We need the ring that joins a forearm to the output of its roll reducer. Datum is the forearm's joint face; distances run back from it.

The forearm has a recess of 84 mm, 4 deep, and clearance holes for twelve M5 screws on a 109 circle, driven from the forearm's side. Midway between the two lowest, 53 mm from the axis, is a 6 mm hole, 6.5 deep, for a diamond pin. The reducer's output is a disc of 85 mm, face 12 mm back, with eight M5 threads on a 70 circle. Round it, from 16 mm back, stands the reducer's fixed nose, 92 mm across. The fixed housing begins 30 mm back. A 26 mm cable guide tube passes through the middle; its 48 mm flange needs three M3 threads on a 38 circle. A 4 mm gauge must be able to set the roll axis to zero against the housing, whose rim has a 4 mm notch for it on the right, seen from the forearm.

Worst loads are 95 N m of twist and 500 N m of bending. It hangs far out on the arm, so keep it light. Quantity: 300 a year.

Everything here is round and concentric, so I turn it from 6061-T6 and drill it on the mill.

The forearm's screw circle is wider than the reducer's, so the part is a disc with a skirt. The disc seats on the output, with a 3 mm deep recess over its 85 mm rim, and has a spigot 3 mm high for the forearm's recess. The skirt, 122 mm outside and 96 inside, runs round the fixed nose with 2 mm to spare and gives the outer M5 threads their metal. It ends 29 mm back, 1 mm from the housing, where a 4 mm notch takes the zero gauge.

The inner screws are the critical ones. Bending pulls the worst of the eight with 4 × 500 / (8 × 0.07) = 3.6 kN. At 4.5 N m, a torque kind to aluminium, each clamps with about 4.5 kN. Their heads are sunk 7 mm, under the forearm. A 6 mm pin clocks the joint.

The part in build123d (millimetres):

```python
"""J4 adapter, for the roll axis. z = 0 is the forearm's joint face, with the forearm toward +z, so distances back from it are negative.
NOSE_FRONT, J4_FACE, ADAPTER_BACK, FLANGE_BACK and FLANGE_FRONT are places along the arm, counted from the elbow axis, with forward negative."""

import math
from collections import namedtuple
from build123d import *

def along(y, z=0, way=1):
    """A face that looks back (1) or forward (-1)."""
    return Plane((0, y, z), x_dir=(-way, 0, 0), z_dir=(0, way, 0))


def level(z, x=0, y=0, way=1):
    """A face that looks up (1) or down (-1)."""
    return Plane((x, y, z), x_dir=(way, 0, 0), z_dir=(0, 0, way))


def polar(radius, angle):
    return radius * math.cos(math.radians(angle)), radius * math.sin(math.radians(angle))


def ring(circle, count, start=None):
    return [polar(circle / 2, (90 + 180 / count if start is None else start) + k * 360 / count) for k in range(count)]


def rim_point(face, toward, radius):
    """A place on a round face, with its x pointing outward."""
    return Plane(face.origin + Vector(toward) * radius, x_dir=toward, z_dir=face.z_dir)


RIGHT = (1, 0, 0)
Holes = namedtuple("Holes", "face points d depth kind head", defaults=("drill", None))  # kind: drill, tap or ream; head: a counterbore's (d, depth)
Seat = namedtuple("Seat", "face d depth cord ramp", defaults=(0, 0))  # an H7 bore with a lead-in; cord: of an O-ring in a recess round its mouth; ramp: length of the cone that an O-ring slides in on
StrainWave = namedtuple("StrainWave", "outer nose output front back hub length circle count screw out_circle out_count out_screw bore")
PITCH = {3: 0.5, 4: 0.7, 5: 0.8, 6: 1, 8: 1.25, 10: 1.5, 12: 1.75, 16: 1.5, 36: 1.5}
CLEAR = {3: 3.4, 4: 4.5, 5: 5.5, 6: 6.6, 8: 9, 10: 11, 12: 13.5}
LEAD_IN = 0.5
PLAY = 0.04  # off each pilot's diameter
DOWEL_PRESS = 0.03  # a dowel's fixed end sits in a blind hole from an undersize reamer
DOWEL = 6
DOWEL_DEEP = 8
NOTCH, NOTCH_LONG = 4, 5  # an axis is at its zero when a 4 mm gauge enters the notch or pin hole on both sides of the joint
WAVE_4 = StrainWave(110, 92, 85, 24, 44, 64, 50, 102, 12, 4, 70, 8, 5, 40)
NOSE = 60.5
NOSE_FRONT = -96
J4_FACE = -114
ADAPTER_BACK, FLANGE_BACK, FLANGE_FRONT, FLANGE = NOSE_FRONT - 1, -126, -136, 61
FLANGE_SEAT = Seat(along(FLANGE_BACK), 84, 4)
FLANGE_HOLES = Holes(FLANGE_SEAT.face, ring(109, 12), CLEAR[5], FLANGE_BACK - FLANGE_FRONT)
ADAPTER_LONG, ADAPTER_FLOOR = ADAPTER_BACK - FLANGE_BACK, J4_FACE - FLANGE_BACK
ADAPTER_HOLES = Holes(level(3), ring(WAVE_4.out_circle, WAVE_4.out_count), CLEAR[5], ADAPTER_FLOOR + 3, head=(9.5, 7))
ADAPTER_THREADS = Holes(level(0), FLANGE_HOLES.points, 5, 12, "tap")
ADAPTER_DOWEL = Holes(level(0), [(0, -53)], DOWEL - DOWEL_PRESS, DOWEL_DEEP, "ream")
TUBE_4 = 26
TUBE_4_THREADS = Holes(level(3), ring(38, 3), 3, 8, "tap")
ADAPTER_NOTCH = rim_point(level(-ADAPTER_LONG, way=-1), RIGHT, NOSE - 1)
CUT = Mode.SUBTRACT


def outline(points):
    """A sketch through corners (x, y) or (x, y, radius)."""
    if sum(a[0] * b[1] - b[0] * a[1] for a, b in zip(points, [*points[1:], points[0]])) < 0:
        points = points[::-1]
    with BuildSketch(mode=Mode.PRIVATE) as sketch:
        Polygon(*[p[:2] for p in points], align=None)
        for x, y, radius in (p for p in points if len(p) > 2 and p[2]):
            fillet(sketch.vertices().sort_by_distance((x, y, 0))[0], radius)
    return sketch.sketch


def turned(points, face=Plane.XY, mode=Mode.ADD):
    """Revolves corners (radius, height over the face) about the face's normal."""
    return revolve(face * (Plane.XZ * outline(points)), Axis(face.origin, face.z_dir), mode=mode)


def spots(holes, lift=0):
    return [holes.face.location * Pos(x, y, lift) for x, y in holes.points]


def drill_depth(holes):
    return holes.depth + (2.5 * PITCH[holes.d] if holes.kind == "tap" else 0.6)


def drill(*patterns):
    """Cuts hole patterns; the drill runs on below a thread or a reamed length."""
    cutters = []
    for holes in patterns:
        r = holes.d / 2
        wall = [(holes.head[0] / 2, 0), (holes.head[0] / 2, -holes.head[1]), (r, -holes.head[1])] if holes.head else [(r, 0)]
        wall.append((r, -holes.depth))
        if holes.kind == "tap":
            core = r - PITCH[holes.d] / 2
            wall += [(core, -holes.depth), (core, -drill_depth(holes))]
        if holes.kind == "ream":
            wall += [(r - 0.1, -holes.depth), (r - 0.1, -drill_depth(holes))]
        one = turned([(0, 0), *wall, (0, wall[-1][1])], mode=Mode.PRIVATE)
        cutters += [place * one for place in spots(holes)]
    add(cutters, mode=CUT)


def notch(*places):
    for place in places:
        with BuildSketch(place, mode=Mode.PRIVATE) as slot:
            with Locations((NOTCH, 0)):
                SlotCenterToCenter(2 * NOTCH, NOTCH)
        extrude(slot.sketch, -NOTCH_LONG, mode=CUT)


def eased(points, *corners, by=LEAD_IN):
    """The same outline with the numbered corners chamfered."""
    out = []
    for k, p in enumerate(points):
        near = (points[k - 1], points[(k + 1) % len(points)]) if k in corners else ()
        out += [tuple(a + (b - a) * by / math.dist(p, q) for a, b in zip(p, q)) for q in near] or [p]
    return out


ADAPTER_SECTION = eased([(WAVE_4.nose / 2 + 2, -ADAPTER_LONG), (FLANGE, -ADAPTER_LONG), (FLANGE, 0), ((FLANGE_SEAT.d - PLAY) / 2, 0), ((FLANGE_SEAT.d - PLAY) / 2, 3), (TUBE_4 / 2, 3), (TUBE_4 / 2, -ADAPTER_FLOOR),
                         (WAVE_4.output / 2, -ADAPTER_FLOOR), (WAVE_4.output / 2, -3 - ADAPTER_FLOOR), (WAVE_4.nose / 2 + 2, -3 - ADAPTER_FLOOR)], 1, 2, 4, 5, 8)


def round_piece(half_section, *patterns, notches=()):
    with BuildPart() as piece:
        turned(half_section)
        if patterns:
            drill(*patterns)
        notch(*notches)
    return piece.part


result = round_piece(ADAPTER_SECTION, ADAPTER_HOLES, ADAPTER_THREADS, ADAPTER_DOWEL, TUBE_4_THREADS, notches=[ADAPTER_NOTCH])
```
